At each edge of the cloth a rotating disc twists two threads together. Design the disc; two go in every loom. It turns at about 386 rpm on a fixed stud through a 6204 bearing (20 x 47 x 14), which must end flush with the disc's front face. A steel pinion drives it: module 2, 40 teeth, 16 wide, centre distance 120, half the pinion's speed. On the front face, on one diameter, sit two intermediate gears at radius 32 and two bobbins at radius 54, each turning on an M6 shoulder screw. A bobbin with its parts weighs about 100 g and reaches 48 forward. The teeth see under 15 N at an emergency stop. Yarn runs close by, so there can be no oil or grease.

Half speed from 40 teeth needs 80, and 2 x (40 + 80) / 2 gives the 120 centre distance. The disc itself is therefore the gear.

I make it from acetal: it runs dry against the steel pinion and is light to stop. It is turned from rod, drilled and hobbed. At 386 rpm each bobbin pulls outward with 0.1 x 0.054 x 40.4² = 9 N, so plastic is strong enough if the threads are metal.

The disc is 16 thick, as wide as the pinion. The bearing's seat is 14 deep and 46.92 in diameter, a press fit; the remaining 2 form a lip with a 41 hole that stops the outer ring.

Four holes of 8 go right through for pressed-in M6 inserts. The inner pair leaves 4.5 of plastic to the bearing's seat.

CAD program (CadQuery, mm):

```python
"""Leno carrier."""

import math
import cadquery as cq

SIDES = (-1, 1)
THINNING = 0.05
INSERT = (8, 12)  # threaded inserts M6: hole, length
LENO_MODULE = 2
LENO_TEETH = (40, 80)
CARRIER_T = 16
SUN_TEETH, IDLER_TEETH, PLANET_TEETH = 40, 24, 20  # module 1; each bobbin turns backward once a turn of its carrier
IDLER_R, BOBBIN_R = (SUN_TEETH + IDLER_TEETH) / 2, (SUN_TEETH + PLANET_TEETH) / 2 + IDLER_TEETH


def polar(radius, angle):
    return radius * math.cos(math.radians(angle)), radius * math.sin(math.radians(angle))


def flank(module, teeth, thinning=THINNING):
    """Radius and half angle of a 20 degree involute tooth, from root to tip."""
    pitch = module * teeth / 2
    base, root, tip = pitch * math.cos(math.radians(20)), pitch - 1.25 * module, pitch + module

    def involute(radius):
        angle = math.acos(base / radius)
        return math.tan(angle) - angle

    half = (math.pi / 2 - thinning) * module / (2 * pitch) + involute(pitch)
    return [(r, math.degrees(half - involute(r))) for r in (root, pitch, tip)]


def gear(module, teeth):
    rows = flank(module, teeth)
    root, half = rows[0]
    outline = cq.Workplane("YZ").moveTo(*polar(root, half - 360 / teeth))
    for k in range(teeth):
        rise, fall = ([polar(r, 360 * k / teeth + s * half) for r, half in rows] for s in SIDES)
        outline = (
            outline.lineTo(*rise[0])
            .threePointArc(rise[1], rise[2])
            .lineTo(*fall[2])
            .threePointArc(fall[1], fall[0])
        )
    return outline.close()


result = (
    gear(LENO_MODULE, LENO_TEETH[1])
    .pushPoints([(0, 0)])
    .circle(41 / 2)
    .pushPoints([(0, side * radius) for radius in (IDLER_R, BOBBIN_R) for side in SIDES])
    .circle(INSERT[0] / 2)
    .extrude(CARRIER_T)
    .cut(cq.Workplane("YZ").circle(46.92 / 2).extrude(14))  # housing seat 6204
)
```
